Needed: 1,200 a year, to carry a conduit clamp on the side of a robot's forearm.

- Datum: midway between two M10 threads, 60 mm apart and level, in a flat pad of about 100 × 40 mm.
- The clamp's foot is 50 mm long and 20 mm high. It must lie parallel to the pad, on the outside, with its single M8 screw 87 mm below the datum and 6 mm to the left.
- That screw reaches 8 mm past the foot.
- The elbow's cap, 150 mm across, turns close by. Its centre is 182 mm below the datum and 92 mm to the right, and its face lies 4 mm deeper than the pad.
- The conduit runs up and down, its axis 68 mm out from the foot, and pulls with up to 300 N in any direction.
- The forearm swings fast, in dust and splashes.

Pad and clamp foot are parallel, and the elbow's cap passes 4 mm behind the plate, so a flat one is enough: S235, laser cut, with one tapped hole and no bend.

It is 8 mm thick because the M8 screw has just that much thread to use. A pull of 300 N square to the plate acts 67 mm below the pad's edge and gives 20 N m. The neck is 96 mm wide there, so the stress is 20 / 1.02 = 20 MPa. An upward pull 68 mm out gives about as much, which S235 carries easily.

The upper tab has two 11 mm holes, each 18 mm from the side edge, and covers most of the pad. A sideways pull turns the plate with 300 × 87 mm = 26 N m, which the two screws hold with 435 N each. Below, the plate widens to 174 × 78 mm behind the clamp. Outer corners are rounded by 4 mm, so no sharp points are left. The rims of both faces are drawn sharp, and paint runs thin there: they must be broken by about 0.5 mm before painting.

The part in CadQuery (millimetres):

```python
"""Elbow bracket, seen from outside with y up. The datum between the M10 threads is at (-92, 182, 0), and the face at z = 0 lies on the pad."""

import cadquery as cq

CLEARANCE = {3: 3.4, 4: 4.5, 6: 6.6, 8: 9, 10: 11, 12: 13.5, 16: 17.5}
CLAMP_SCREW = 8
BRACKET_THICKNESS = 8
ELBOW_BRACKET_SCREWS = [(-122, 182), (-62, 182)]
ELBOW_CLAMP_AT = (-98, 95)

ELBOW_BRACKET = [(-162, 62), (12, 62), (12, 140), (-44, 140), (-44, 202), (-140, 202), (-140, 140), (-162, 140)]

plate = (
    cq.Workplane("XY")
    .polyline(ELBOW_BRACKET)
    .close()
    .extrude(BRACKET_THICKNESS)
    .edges("|Z")
    .fillet(4)
)

result = (
    plate.faces(">Z")
    .workplane(origin=(0, 0, 0))
    .pushPoints(ELBOW_BRACKET_SCREWS)
    .hole(CLEARANCE[10])
    .pushPoints([ELBOW_CLAMP_AT])
    .hole(CLAMP_SCREW)
)
```
